The lower jaw of an animated figure swings on a 12 mm pin, held in a fork. This part fixes the pin's two bearings to the skull.

- Datum: the middle plane of the skull. The fork's inner faces are 36 mm to each side.
- The bearings are bronze flange bushes, 16 mm outside and 14 mm long behind a flange 22 mm across and 2 mm thick. One enters from each end.
- Each flange needs 0.3 to 0.5 mm of play to the fork.
- The skull beam is steel tube, 40 mm wide and 30 mm high, centred on the datum. A 6 mm plate lies on its left side. Both are cut to suit, up to 24 mm across.
- One bush carries 0.3 kN in running and 2 kN if somebody pulls the jaw.
- The jaw swings 29° in all, 35 times a minute.
- Yearly need: 30.

Both bushes must lie on one line, or the pin binds. A single tube right across the skull gives them a common bore, which two separate bosses would not.

The length follows from the stack: 2 × (36 − 0.4 − 2) = 67.2 mm. That leaves 0.4 mm of play at each flange. The outside is 22 mm, equal to the flange, so the flange is backed almost to its rim and the sleeve passes through a hole within the 24 mm limit. The bore is 16 mm, leaving a 3 mm wall to weld to.

At 2 kN a bush sees 2,000 / (12 × 14) = 12 MPa; in running it sees under 2.

The sleeve is turned from S235, which welds readily to beam and plate. Welding pulls a bore out of round, so it is reamed to its final size afterwards, right through in one pass. Chamfers of 0.5 mm at both ends lead the bushes in.

The part in build123d (millimetres):

```python
"""Jaw sleeve, along z from its right end to its left; the skull's middle plane lies at z = 33.6."""

from collections import namedtuple
from build123d import *

LEFT, RIGHT = -1, 1  # the sign of y
Tube = namedtuple("Tube", "wide high wall")
FORK_TUBE = Tube(40, 60, 2.5)
BEAM_TUBE = Tube(50, 40, 2)
SKULL_TUBE = Tube(40, 30, 2)
PLATE = 6
LEVER_PLATE = 10
SPINE_ORIGIN, SPINE_SLOPE = (780, 0, 1264), 25
NECK_W = -36
JAW_U = -415
TIP_U = 1620
FORK_GAP = FORK_TUBE.high
FORK_FLOOR = NECK_W + BEAM_TUBE.high / 2 + PLATE
HINGE_BUSH = namedtuple("Bush", "bore seat flange length")(12, 16, 22, 14)
BUSH_FLANGE = 2
END_PLAY = 0.4
SLEEVE = 22
LEAD_IN = 0.5
CRANK_Z = 16
SPINE = Location(SPINE_ORIGIN, (0, SPINE_SLOPE, 0))
FACING = {LEFT: Rot(90, 0, 0), RIGHT: Rot(-90, 0, 0)}  # turns z toward that side
ON_FACE = (Align.CENTER, Align.CENTER, Align.MIN)


def spine(u, y, w):
    return SPINE * Pos(u, y, w)


def side_view(place):
    return place.position.X, place.position.Z


SKULL_W = FORK_FLOOR + FORK_GAP + PLATE - CRANK_Z - LEVER_PLATE - SKULL_TUBE.high / 2
JAW_X, JAW_Z = side_view(spine(JAW_U, 0, SKULL_W))
CHEEK_Y = SKULL_TUBE.wide / 2 + CRANK_Z
JAW_HINGE, TIP_HINGE = Pos(JAW_X, 0, JAW_Z) * FACING[LEFT], spine(TIP_U, 0, 0)
HINGES = [(JAW_HINGE, CHEEK_Y, LEVER_PLATE), (TIP_HINGE, BEAM_TUBE.high / 2, PLATE)]  # middle, half the fork's gap, its cheeks
JAW_SLEEVE, TIP_SLEEVE = (2 * (half - END_PLAY - BUSH_FLANGE) for _, half, _ in HINGES)
length = JAW_SLEEVE
outside = SLEEVE
bore = HINGE_BUSH.seat

with BuildPart() as part:
    Cylinder(outside / 2, length, align=ON_FACE)
    Hole(bore / 2)
    chamfer(part.edges().filter_by(GeomType.CIRCLE), LEAD_IN)

result = part.part
```
